A robot finger both grasps objects and walks on this soft tip, so it must grip on either broad face and on its end, under up to 19 N. It is pulled over a hard core and must come off again by hand. From the last joint's axis, the core begins at 17.5 mm and measures 29.2 mm wide by 23 mm deep up to 33.5 mm, then tapers to 22 × 14 mm at 43 mm; each broad face has a groove 0.8 mm deep and 18 mm long, at 31 mm. The finger should end 48 mm from the axis. The joint bends 110° both ways, toward a cross bar 28 mm long that lies 15 to 20 mm behind the axis and 11 mm above and below the middle. Use is indoors, on tables, with 25 needed a year.

Grip and stretch both point to soft silicone, here Shore 20 A, cast in a closed two-part mould and peeled off its core.

The outside is 39 × 30 mm with 11.5 mm corners and a 10.5 mm round at the end, so the foot rolls over the table as the leg swings. The sides taper by 1.2° to leave the mould. The rubber is at least 3 mm thick on the broad faces, 5 mm at the end and about 2 mm over the core's long corners.

No glue is used. Inside, two beads drop into the core's grooves once the cap is stretched on, and it can be pulled off when worn.

The cap starts at 15.5 mm. At full bend that edge would run into the cross bar, so a notch 27 mm wide and 2 mm long is left out of each broad face. Beside the notches the soft corners still brush the link in the last few degrees, which the rubber allows.

The model, in CadQuery:

```python
"""Tip cap."""

import cadquery as cq

TIP_L = 48
CAP_X, CAP_SIZE, CAP_TAPER, CAP_END_R, CAP_NOTCH_W = 15.5, (39, 30, 11.5), 1.2, 10.5, 27  # size: width, depth, corner radius
CORE_ROWS = [(17.5, 29.2, 23, 3), (33.5, 29.2, 23, 3), (43, 22, 14, 3)]
BEAD_X, BEAD_H, BEAD_L = 31, 0.8, 18
SIDES = (1, -1)


def both_sides(half):
    """An outline that is symmetric about its first axis, from one half."""
    return half + [(x, -y) for x, y in reversed(half)]


def rounded_rect(width, depth, radius):
    return cq.Sketch().rect(width, depth).vertices().fillet(radius)


def sections(rows):
    """Rounded rectangles at their heights, to loft through."""
    return [
        rounded_rect(width, depth, radius).moved(cq.Location(cq.Vector(0, 0, z)))
        for z, width, depth, radius in rows
    ]


def tip_blank(start):
    """The core's outside from start on, with a groove across each broad face for the cap's beads."""
    rows = [(start, *CORE_ROWS[0][1:]), *CORE_ROWS[1:]]
    blank = cq.Workplane("XY").placeSketch(*sections(rows)).loft(ruled=True)
    for y in (side * CORE_ROWS[0][2] / 2 for side in SIDES):
        groove = (
            cq.Workplane("YZ", origin=(0, y, BEAD_X))
            .polyline(both_sides([(BEAD_H, 0.8), (0, 0.8 + BEAD_H), (-BEAD_H, 0.8)]))
            .close()
            .extrude(BEAD_L / 2, both=True)
        )
        blank = blank.cut(groove)
    return blank


def cap_skin():
    return (
        cq.Workplane("XY", origin=(0, 0, CAP_X))
        .placeSketch(rounded_rect(*CAP_SIZE))
        .extrude(TIP_L - CAP_X, taper=CAP_TAPER)
        .faces(">Z")
        .edges()
        .fillet(CAP_END_R)
    )


def cap_room():
    """The core's shape, and the notches that clear the cross bar at full bend."""
    notches = cq.Workplane("XY", origin=(0, 0, CAP_X)).box(
        CAP_NOTCH_W, CAP_SIZE[1] + 2, CORE_ROWS[0][0] - CAP_X, centered=(True, True, False)
    )
    return tip_blank(CAP_X).union(notches)


result = cap_skin().cut(cap_room())
```
